A stepper motor tunes our vacuum capacitor by turning an M6 × 1 stainless screw. Your part turns that rotation into lift of a guide shaft, which can't rotate. Measure from the shaft's upper end, with the shaft at home.

The shaft is 17.97 mm across. Its end has a 10 mm seat, 5 mm deep, and two M2 tapped holes on a 14 mm circle. A sensor flag, 1.9 mm thick with a 9.3 mm centre hole, must lie at +2.5 mm under the same two screws.

The part must also set both ends of the stroke. At home it lands on the guide sleeve round the shaft, whose top is at zero and whose bore is 18 mm. After 25 mm of lift it meets a roof at +32 mm with a 6.6 mm hole. The housing round it has a 22 mm bore.

The pull is always downward, 350 N at most. The motor gives 0.4 Nm, and the setting must hold without power. Expect 110 °C, occasional oil and 100,000 full sweeps. Yearly need: 1,500.

Wear of the thread limits this part's life, so the thread gets nearly all the length that the neighbours allow. It runs through boss, flange and spigot, 11 mm in all. Eleven turns of about 9 mm² each carry 350 N at 3.5 MPa, or about 640 N at 6.5 MPa if the motor stalls at 0.4 Nm.

Tin bronze CuSn12 is hard for a bronze and runs well on an oiled stainless screw. The thread's lead angle is 3.4° against a friction angle of about 9.8°, so the load can't turn the screw back.

The part is turned, with spigot and thread cut in one chucking so that they share an axis. The 9.97 mm spigot centres it in the shaft with 0.03 mm play.

The flange is 21 mm across: wide enough to land on the sleeve round its 18 mm bore, and 0.5 mm clear of the housing all round. Its 2.5 mm thickness sets the flag's height. The 9 mm boss passes through the flag and stands 7 mm high, which ends the lift at 25 mm.

The model, in FreeCAD:

```python
"""Nut."""

import FreeCAD as App
import Part
from FreeCAD import Vector

EDGE = 0.3  # edge break
GUIDE_PLAY = 0.03
GUIDE_SEAT_D = 10
THREAD_D = 6
NUT_D, NUT_T, NUT_BOSS_D, NUT_H, NUT_SPIGOT_H = 21, 2.5, 9, 7, 4
SCREW_CLEAR = 2.2
NUT_SCREWS = [(0, 7), (0, -7)]


def rims(part, z, diameter):
    """The circular edges of that diameter at height z."""
    return [e for e in part.Edges
            if isinstance(e.Curve, Part.Circle)
            and abs(e.Curve.Center.z - z) < 0.001 and abs(2 * e.Curve.Radius - diameter) < 0.001]


flange = Part.makeCylinder(NUT_D / 2, NUT_T)
boss = Part.makeCylinder(NUT_BOSS_D / 2, NUT_H)
spigot = Part.makeCylinder((GUIDE_SEAT_D - GUIDE_PLAY) / 2, NUT_SPIGOT_H, Vector(0, 0, -NUT_SPIGOT_H))
p = flange.multiFuse([boss, spigot]).removeSplitter()
p = p.makeChamfer(EDGE, rims(p, NUT_H, NUT_BOSS_D) + rims(p, -NUT_SPIGOT_H, GUIDE_SEAT_D - GUIDE_PLAY))

bottom = -NUT_SPIGOT_H - 1
depth = NUT_H + NUT_SPIGOT_H + 2
p = p.cut(Part.makeCylinder(THREAD_D / 2, depth, Vector(0, 0, bottom)))
for x, y in NUT_SCREWS:
    p = p.cut(Part.makeCylinder(SCREW_CLEAR / 2, depth, Vector(x, y, bottom)))

result = p
Part.show(result)
```
